- 200 a year, for a motorized linear stage: the end plate that holds the gearmotor and stops the table at that end.
- Datum: stage centreline, mounting face (height 0) and the base's end face (depth 0).
- Base: 100 mm wide, M4 threads 10 mm deep at (±43, 7) and (±20.5, 13), 3 mm dowels standing out 4 mm at (±33, 7).
- Gearmotor: round steel case, 21.98 mm across, no screw holes, axis at (0, 18). It goes in from outside. Its rear flange, 23 mm across and 4 mm thick, must stop at depth 9.8.
- Torque on the case: up to 0.19 N m. It must come out without damage.
- The table's buffer strikes the inner face at (-20, 28) with up to 380 N.
- A bar on the table passes at height 35, and the mounting surface must not be touched.
- Dry indoor use.

The case has no screw holes, so the plate itself has to grip it. The plate is milled from 6061-T6, 12.7 mm thick, with a 22 mm H7 bore. A 23.4 mm seat, 2.9 mm deep, stops the flange at depth 9.8.

A 1 mm slit runs from the bore to the right side, and an M3 screw from the lower edge draws it shut. At 0.3 N m the screw pulls about 500 N. With friction 0.1 on two sides of the case that holds 2 × 500 × 0.1 × 0.011 = 1.1 N m, over five times the need. A set screw would need less cutting but would mark the case. The slit is on the side away from the buffer, so a crash lands on solid plate.

Height runs from 0.3 to 32 mm, clear of the mounting surface and the bar. The M4 heads are sunk, and one dowel hole is a slot. The plate is anodised.

CAD program (CadQuery, mm):

```python
"""Motor plate.

Seen from the table, x points right. Heights above the mounting face point to -y, and z is the depth from the base's end face.
"""

import cadquery as cq

PITCH = {2: 0.4, 2.5: 0.45, 3: 0.5, 4: 0.7, 6: 1}
CLEAR = {2.5: 2.9, 3: 3.4, 4: 4.5, 6: 6.6}
CBORE_D, CBORE_DEPTH = 7.5, 5.5  # for an M4 cap screw
EDGE = 0.5  # chamfer on the outline's edges
WIDTH = 100
BASE_L = 258
PLATE_T, PLATE_H = 12.7, 32
PLATE_LOW_H = 0.3  # the plate stays clear of the face that the base is bolted to
AXIS_H = 18  # gearmotor
MOTOR_PLATE_Z = PLATE_T + BASE_L
PLATE_SCREWS = [(-43, 7), (-20.5, 13), (20.5, 13), (43, 7)]  # x, height
DOWELS = [(-33, 7), (33, 7)]  # x, height
DOWEL_D = 3
DOWEL_HOLE = 6
DOWEL_DRILL, DOWEL_SLIP, DOWEL_SLOT_L = 2.8, 0.02, 4  # the plate slips on by one hole and one slot
GEAR_D = 22
GEAR_L = 26
GEAR_Z = 254.5  # gearmotor's front face; like MOTOR_PLATE_Z, counted from the stage's far end
LOCK_SLIT_H, LOCK_SLIT = 19, 1
LOCK_X = 27
LOCK_CBORE_D = 6
LOCK_THREAD = 7.5
FLANGE_SEAT_D, MOTOR_LEAD_IN = 23.4, 0.3  # the gearhead's flange stops on this seat's floor
FLANGE_SEAT_DEPTH = MOTOR_PLATE_Z + PLATE_T - GEAR_Z - GEAR_L
JAW_DEPTH = LOCK_SLIT_H + LOCK_SLIT / 2 - PLATE_LOW_H


def drill_depth(d, thread):
    """A blind tapped hole is drilled three pitches past its thread."""
    return thread + 3 * PITCH[d]


def end_plate():
    """The plate before its bore and slit, with the screw heads sunk into its outer face."""
    screws = [(x, -h) for x, h in PLATE_SCREWS]
    hole, slot = [(x, -h) for x, h in DOWELS]
    return (
        cq.Workplane("XY")
        .moveTo(0, -(PLATE_H + PLATE_LOW_H) / 2)
        .rect(WIDTH, PLATE_H - PLATE_LOW_H)
        .extrude(PLATE_T)
        .edges("|Z")
        .fillet(2 * EDGE)
        .faces("|Z")
        .edges()
        .chamfer(EDGE)
        # dowel hole and slot
        .pushPoints([hole, slot])
        .circle((DOWEL_D + DOWEL_SLIP) / 2)
        .cutBlind(DOWEL_HOLE)
        .pushPoints([hole, slot])
        .circle(DOWEL_DRILL / 2)
        .cutBlind(DOWEL_HOLE + 1)
        .pushPoints([slot])
        .slot2D(DOWEL_SLOT_L, DOWEL_D + DOWEL_SLIP)
        .cutBlind(DOWEL_HOLE)
        # screws
        .copyWorkplane(cq.Workplane("XY", origin=(0, 0, PLATE_T)))
        .pushPoints(screws)
        .cboreHole(CLEAR[4], CBORE_D, CBORE_DEPTH)
    )


# H7, for a 22 mm gearhead
gear_r, seat_r = GEAR_D / 2, FLANGE_SEAT_D / 2
bore = (
    cq.Workplane("XZ", origin=(0, -AXIS_H, PLATE_T))
    .polyline(
        [
            (0, 0),
            (seat_r + MOTOR_LEAD_IN, 0),
            (seat_r, -MOTOR_LEAD_IN),
            (seat_r, -FLANGE_SEAT_DEPTH),
            (gear_r + MOTOR_LEAD_IN, -FLANGE_SEAT_DEPTH),
            (gear_r, -FLANGE_SEAT_DEPTH - MOTOR_LEAD_IN),
            (gear_r, -PLATE_T),
            (0, -PLATE_T),
        ]
    )
    .close()
    .revolve(360, (0, 0), (0, 1))
)

slit = (
    cq.Workplane("XY")
    .box(WIDTH, LOCK_SLIT, PLATE_T, centered=(True, True, False))
    .translate((WIDTH / 2, -LOCK_SLIT_H, 0))
)

plate = end_plate().cut(bore).cut(slit)

lock = cq.Workplane("XZ", origin=(LOCK_X, -PLATE_LOW_H, PLATE_T / 2))
thread = JAW_DEPTH + LOCK_THREAD
for d, depth in [
    (LOCK_CBORE_D, CBORE_DEPTH),
    (CLEAR[3], JAW_DEPTH - LOCK_SLIT / 2),
    (3, thread),
    (3 - PITCH[3], drill_depth(3, thread)),
]:
    plate = plate.cut(lock.circle(d / 2).extrude(depth))

result = plate
```
